Up to 1,000 times a minute this rod slides up and down in a sewing-machine foot and carries the sole at its lower end. Measured up from that end, it runs dry in two 4.1 mm acetal bores, at 15.7 to 18.2 mm and 43.2 to 45.7 mm, and lifts 8.7 mm. The sole's hub, with a 3.99 mm socket, covers the first 7 mm and is held by a 1.5 mm coiled spring pin that crosses from front to back at 3.8 mm. A DIN 6799 size 3.2 clip, 0.6 mm thick, rests on the lower bore's top face and carries a spring of 4.7 mm inside diameter. At 47.4 mm a 1.5 mm wire, held to ±0.012 mm, crosses in the same direction and must sit tight by itself. It takes knocks of 30 N, perhaps 40 N, 10.5 mm in front of the axis. Rust would stain the cloth. We need 100,000 a year.

A plain 4 mm bar suits both bores and socket, so the rod keeps one diameter apart from the clip's groove and is turned from bright free-cutting steel, 11SMnPb30. Nickel plating keeps rust off the cloth and gives the acetal a smooth partner.

The clip's groove is 3.2 mm across and 0.65 mm wide, with its lower face at 18.2 mm, so the clip meets the lower bore's top face at rest. Both cross holes are drilled in one jig setting, which keeps wire and sole in line, and are countersunk at the front, where wire and pin enter. The pin's hole is 1.5 mm. The wire's is reamed to 1.48 mm, for a fit nominally 0.02 mm tight before plating.

At 40 N the wire brings 420 N·mm. Through its hole the rod's section modulus is about 2.8 mm³, so the nominal stress is about 150 MPa, well below drawn bar's yield. The rod is 49 mm long, with 0.3 mm chamfers to enter the bores.

The model, in CadQuery:

```python
"""Rod."""

import cadquery as cq

FRAME_Z = 17
LUG_T = 2.5
GAP_BOTTOM = FRAME_Z + LUG_T
HUB_Z = 1.3
ROD_D, ROD_L, ROD_CHAMFER = 4, 49, 0.3
PIP_D, PIP_H = 1.5, 0.3  # where the rod is parted from the bar
GROOVE_D, GROOVE_W = 3.2, 0.65  # groove to DIN 6799
PIN_D = 1.5
PIN_Z = 5.1
MOUTH_D = 1.9
ROD_Z, GROOVE_Z = HUB_Z, GAP_BOTTOM
ARM_D, ARM_Z = 1.5, 48.7
ARM_GRIP = 0.02

rod = cq.Workplane("XY").circle(ROD_D / 2).extrude(ROD_L)
rod = rod.edges("%CIRCLE").chamfer(ROD_CHAMFER)

groove = (
    cq.Workplane("XY", origin=(0, 0, GROOVE_Z - ROD_Z))
    .circle(ROD_D)
    .circle(GROOVE_D / 2)
    .extrude(GROOVE_W)
)
rod = rod.cut(groove)

side = cq.Workplane("XZ", origin=(0, -ROD_D / 2, 0))
for z, d in ((PIN_Z, PIN_D), (ARM_Z, ARM_D - ARM_GRIP)):
    rod = (
        rod.copyWorkplane(side)
        .pushPoints([(0, z - ROD_Z)])
        .cskHole(d, MOUTH_D, 90)
    )

pip = cq.Workplane("XY", origin=(0, 0, ROD_L)).circle(PIP_D / 2).extrude(PIP_H)
rod = rod.union(pip)

result = rod
```
